- Housing and fixed ring gear of a 5:1 planetary stage whose sun has 21 teeth. Datum: the rear end face, z forward.
- Three planets, 31 teeth, module 0.5, 20°, on a 13 mm orbit, z = 5.2 to 13.2. The carrier in front of them is Ø37, z = 13.7 to 21.5.
- Rear: a plate with a Ø42.99 spigot, 4.5 mm long, and a loose Ø42.4 × 0.5 washer. Four M3 screws reach 5.8 mm in.
- Front: a flange with a Ø42.99 hub, 17 mm long, which must stay clear of the carrier. Four M4 screws reach 7.5 mm in. All screws lie on a 50 mm circle.
- Outside: M5 screw heads limit it to Ø58.
- Ring torque 9.6 N·m in a shock, from 12 N·m on the output shaft. Holds grease.
- Make 10,000 yearly.

A ratio of five needs 21 × 4 = 84 teeth. I cut them straight into the housing, since the screws leave no room for a separate ring: an M4 thread on the 50 mm circle has 1.5 mm of steel towards the Ø43 bore and 1.5 mm towards the Ø57 outside. Walls that thin want steel, and the teeth want a hard face, so it is 42CrMo4 tube, nitrided and blackened.

The ring's roots are at Ø42.75, just inside the end bores, so a broach can run right through. Its profile is shifted, because planets with 31 teeth orbit slightly closer than a standard mesh would have them. The teeth run from z = 5.2 to 13.7 and cover the planets fully. At 9.6 N·m each planet puts about 9,600 / 21 / 3 = 152 N on them, if the three share the load.

The length is 39.5 mm: carrier to 21.5, 1 mm of air, then the 17 mm hub. Both bores are ground after nitriding, to hold the spigots on one axis.

The part in build123d (millimetres):

```python
"""Ring gear barrel."""

from math import acos, cos, degrees, pi, radians, sin, tan
from build123d import *

MODULE, PRESSURE_ANGLE, THINNING = 0.5, 20, 0.022
SUN_TEETH = 21
PLANET_TEETH = 31
RING_TEETH = 84
RING_TIPS, RING_ROOTS = 40.8, 42.75  # the ring's profile is shifted to suit the planets' orbit
RING_H = 8.5
ORBIT = MODULE * (SUN_TEETH + PLANET_TEETH) / 2
BARREL_D = 57
BARREL_H = 39.5
SCREW_CIRCLE = 50
SPIGOT_BORE = 43
RING_START = 5.2
FRONT_TAP, REAR_TAP = (4, 9.5, 12), (3, 7, 9)  # size, thread depth, drill depth
EDGE = 0.3
TAP_DRILL = {3: 2.5, 4: 3.3, 5: 4.2}


def polar(r, angle):
    return r * cos(radians(angle)), r * sin(radians(angle))


SCREWS = [polar(SCREW_CIRCLE / 2, 45 + 90 * i) for i in range(4)]


def turned(*points):
    """A solid of revolution from (diameter, z) points."""
    with BuildPart() as part:
        with BuildSketch(Plane.XZ):
            with BuildLine():
                Polyline([(d / 2, z) for d, z in points], close=True)
            make_face()
        revolve(axis=Axis.Z)
    return part.part


def tapped_hole(size, depth, drill_depth):
    """A thread down from z = 0, in a hole that ends in the drill's point."""
    drill = TAP_DRILL[size]
    return turned((0, 0), (size, 0), (size, -depth), (drill, -depth), (drill, -drill_depth), (0, -drill_depth - drill / 2 / tan(radians(59))))


def involute(angle):
    return tan(angle) - angle


def flank(teeth, internal=False):
    """(radius, degrees from the tooth's middle) up one involute flank; for the ring gear, of a tooth space."""
    pitch, alpha = MODULE * teeth / 2, radians(PRESSURE_ANGLE)
    base = pitch * cos(alpha)
    root, tip = (RING_TIPS / 2, RING_ROOTS / 2) if internal else (pitch - 1.25 * MODULE, pitch + MODULE)
    half = (pi * MODULE / 2 + (THINNING if internal else -THINNING)) / (2 * pitch) + involute(alpha)
    if internal:  # the profile shift
        working = acos(MODULE * (teeth - PLANET_TEETH) / 2 * cos(alpha) / ORBIT)
        half += (involute(working) - involute(alpha)) * (teeth - PLANET_TEETH) / teeth
    start = max(root, base)
    radii = [root] * (root < base) + [start + (tip - start) * (i / 4) ** 1.5 for i in range(5)]
    return [(r, degrees(half - involute(acos(min(1, base / r))))) for r in radii]


def gear_outline(teeth, internal=False):
    side, step = flank(teeth, internal), 360 / teeth
    (root, root_angle), (tip, tip_angle) = side[0], side[-1]
    with BuildSketch() as gear:
        with BuildLine():
            for middle in [step * i for i in range(teeth)]:
                for way in (-1, 1):
                    points = [polar(r, middle + way * angle) for r, angle in side]
                    Spline(points[-5:])
                    if len(points) > 5:
                        Line(points[:2])
                CenterArc((0, 0), tip, middle - tip_angle, 2 * tip_angle)
                CenterArc((0, 0), root, middle + root_angle, step - 2 * root_angle)
        make_face()
    return gear.sketch


ring_end = RING_START + RING_H
with BuildPart() as barrel:
    add(turned((RING_TIPS, RING_START), (SPIGOT_BORE, RING_START), (SPIGOT_BORE, EDGE), (SPIGOT_BORE + 2 * EDGE, 0),
               (BARREL_D - 2 * EDGE, 0), (BARREL_D, EDGE), (BARREL_D, BARREL_H - EDGE), (BARREL_D - 2 * EDGE, BARREL_H),
               (SPIGOT_BORE + 2 * EDGE, BARREL_H), (SPIGOT_BORE, BARREL_H - EDGE), (SPIGOT_BORE, ring_end), (RING_TIPS, ring_end)))
    fillet(barrel.faces().filter_by(Plane.XY).sort_by(Axis.Z)[-2].outer_wire().edges(), 0.4)
    extrude(gear_outline(RING_TEETH, internal=True), BARREL_H, mode=Mode.SUBTRACT)
    with Locations(Plane.XY.offset(BARREL_H)), Locations(*SCREWS):
        add(tapped_hole(*FRONT_TAP), mode=Mode.SUBTRACT)
    with Locations(Plane.XY.reverse()), Locations(*SCREWS):
        add(tapped_hole(*REAR_TAP), mode=Mode.SUBTRACT)

result = barrel.part
```
